A robot's turntable may turn just past half a turn each way before a sliding stop holds it, and this part is the slider that the turntable's dog pushes along a straight track, 300 a year. Measured from the track's floor, the track is 84.4 mm wide and 328 long, a cover lies from 42.4 to 58.3 with a slot 49 wide, and the dog's foot passes at 62; the dog is 50 wide along the travel, runs at a radius of 274 mm, and must be held 1° past the half turn when the slider has moved 52 mm from the middle. Each end carries two crush tubes of 31.75 mm outside diameter, 40 apart and 21 above the floor, which stand out 78 mm and meet the track's end after those 52 mm; in a crash the dog then pushes once with about 145 kN.

The track's length less travel and tubes leaves 328 − 2 × (52 + 78) = 68 mm for the block. It is 84 wide and 42 high, so it slides with 0.4 mm of play.

The dog must stop 274 × tan 1° = 5 mm past the middle. That leaves 52 − 25 − 5 = 22 mm for the pin's radius, so the pin is 44 mm thick. It stands 40 above the block and overlaps the dog by 20.

The crash load acts about 29 mm above the pin's root: 145,000 × 29 / 8,360 mm³ = 500 MPa. Mild steel would bend, so I take quenched and tempered 42CrMo4, which yields at about 550 MPa in this thickness. The root has a 2 mm radius.

Pin and block are one piece, turned from 110 mm bar, with the four sides milled afterwards. Two seats of 32 mm, 6 deep, in each end locate the tubes and leave 5 mm of metal above and below.

CAD program (build123d, mm):

```python
"""Stop slide."""

import math
from typing import NamedTuple
from build123d import *

X, Y, Z = Vector(1, 0, 0), Vector(0, 1, 0), Vector(0, 0, 1)
EASE = -0.4
PITCH = {3: 0.5, 4: 0.7, 5: 0.8, 6: 1, 8: 1.25, 10: 1.5, 12: 1.75, 16: 2, 20: 2.5, 24: 2}
TAP_DRILL = {3: 2.5, 4: 3.3, 5: 4.2, 6: 5, 8: 6.8, 10: 8.5, 12: 10.2, 16: 14, 20: 17.5, 24: 22}
CLEARANCE = {3: 3.4, 4: 4.5, 5: 5.5, 6: 6.6, 8: 9, 10: 11, 12: 13.5, 16: 17.5}
COUNTERSINK = {6: 13.5, 10: 22.5}
SLIDE = (84, 68, 42)
SLIDE_PIN = (44, 40)
SLIDE_BLANK = 110
CRUSH_SEAT = (32, 6)
CRUSH_PITCH = 40


def rounded_corners(points):
    """For each corner (x, y, radius) of a closed outline: where its arc or chamfer starts, the arc's middle, and its end."""
    spots = [Vector(*p[:2]) for p in points]
    for k, point in enumerate(points):
        here, radius = spots[k], point[2] if len(point) > 2 else 0
        back, on = (spots[k - 1] - here).normalized(), (spots[(k + 1) % len(spots)] - here).normalized()
        half = math.radians(back.get_angle(on)) / 2
        reach = radius / math.tan(half) if radius > 0 else -radius
        yield here + back * reach, here + (back + on).normalized() * (radius / math.sin(half) - radius) if radius > 0 else None, here + on * reach


def outline(points, plane=Plane.XY):
    """The face inside the points (x, y) or (x, y, corner radius), on the plane."""
    corners, edges = list(rounded_corners(points)), []
    for (start, middle, end), following in zip(corners, corners[1:] + corners[:1]):
        if middle is not None:
            edges.append(Edge.make_three_point_arc(start, middle, end))
        elif start != end:
            edges.append(Edge.make_line(start, end))
        if (following[0] - end).length > 1e-6:
            edges.append(Edge.make_line(end, following[0]))
    face = Face(Wire(edges))
    return plane * (face if face.normal_at().Z > 0 else -face)


def turned(points, plane=Plane.XY):
    """The profile (radius, height, corner radius) revolved about the plane's z."""
    return plane * Solid.revolve(outline(points, Plane.XZ), 360, Axis.Z)


class Holes(NamedTuple):
    """Like holes in one face, whose z points out of the metal. A tapped hole's depth is its thread's."""
    face: Plane
    points: list
    size: float
    depth: float
    kind: str = "through"  # or blind, reamed, tapped, tapped through, countersunk, counterbored
    beyond: float = 0  # how far a tap drill goes on past the thread, if not three pitches
    fine: float = 0  # the pitch, if it isn't coarse

    @property
    def pitch(self):
        return self.fine or PITCH[self.size]

    @property
    def core(self):
        return self.size - self.fine if self.fine else TAP_DRILL[self.size]

    def seen_from(self, frame):
        frame = frame if isinstance(frame, Plane) else Plane(frame, X, Z)
        return self._replace(face=Plane(frame.location.inverse() * self.face.location))

    def places(self):
        return [self.face.location * Pos(*point) for point in self.points]

    def steps(self):
        """The hole's wall as (radius, height) from the mouth down."""
        r, bottom = self.size / 2, -self.depth
        if self.kind == "tapped":
            core, floor = self.core / 2, bottom - (self.beyond or 3 * self.pitch)
            return [(r, 0), (r, bottom), (core, bottom), (core, floor), (0, floor - 0.6 * core)]
        if self.kind == "countersunk":
            rim, r = COUNTERSINK[self.size] / 2, CLEARANCE[self.size] / 2
            return [(rim, 0), (r, r - rim), (r, bottom), (0, bottom)]
        return [(r, 0), (r, bottom), (0, bottom - 0.6 * r * (self.kind in ("blind", "reamed")))]

    def cutters(self):
        cutter = turned([(0, 0), *self.steps()])
        return [cutter.moved(place) for place in self.places()]

    def threads(self):
        return [{"male": False, "d": self.size, "pitch": self.pitch, "from": list(place.position), "to": list((place * Pos(0, 0, -self.depth)).position)}
                for place in self.places() if self.kind.startswith("tapped")]


def drill(*patterns):
    """Cuts the holes from the part that is being built."""
    add([cutter for holes in patterns for cutter in holes.cutters()], mode=Mode.SUBTRACT)


def pair(distance):
    return [(-distance / 2, 0), (distance / 2, 0)]


SLIDE_PROFILE = [(0, 0), (SLIDE_BLANK / 2, 0, EASE), (SLIDE_BLANK / 2, SLIDE[2], EASE), (SLIDE_PIN[0] / 2, SLIDE[2], 2), (SLIDE_PIN[0] / 2, SLIDE[2] + SLIDE_PIN[1], -2), (0, SLIDE[2] + SLIDE_PIN[1])]
CRUSH_HOLES = [Holes(Plane((0, way * SLIDE[1] / 2, SLIDE[2] / 2), X, Y * way), pair(CRUSH_PITCH), *CRUSH_SEAT, "counterbored") for way in (-1, 1)]

with BuildPart() as slide:
    add(turned(SLIDE_PROFILE))
    Box(*SLIDE[:2], 2 * (SLIDE[2] + SLIDE_PIN[1]), mode=Mode.INTERSECT)
    drill(*CRUSH_HOLES)

result = slide.part
```
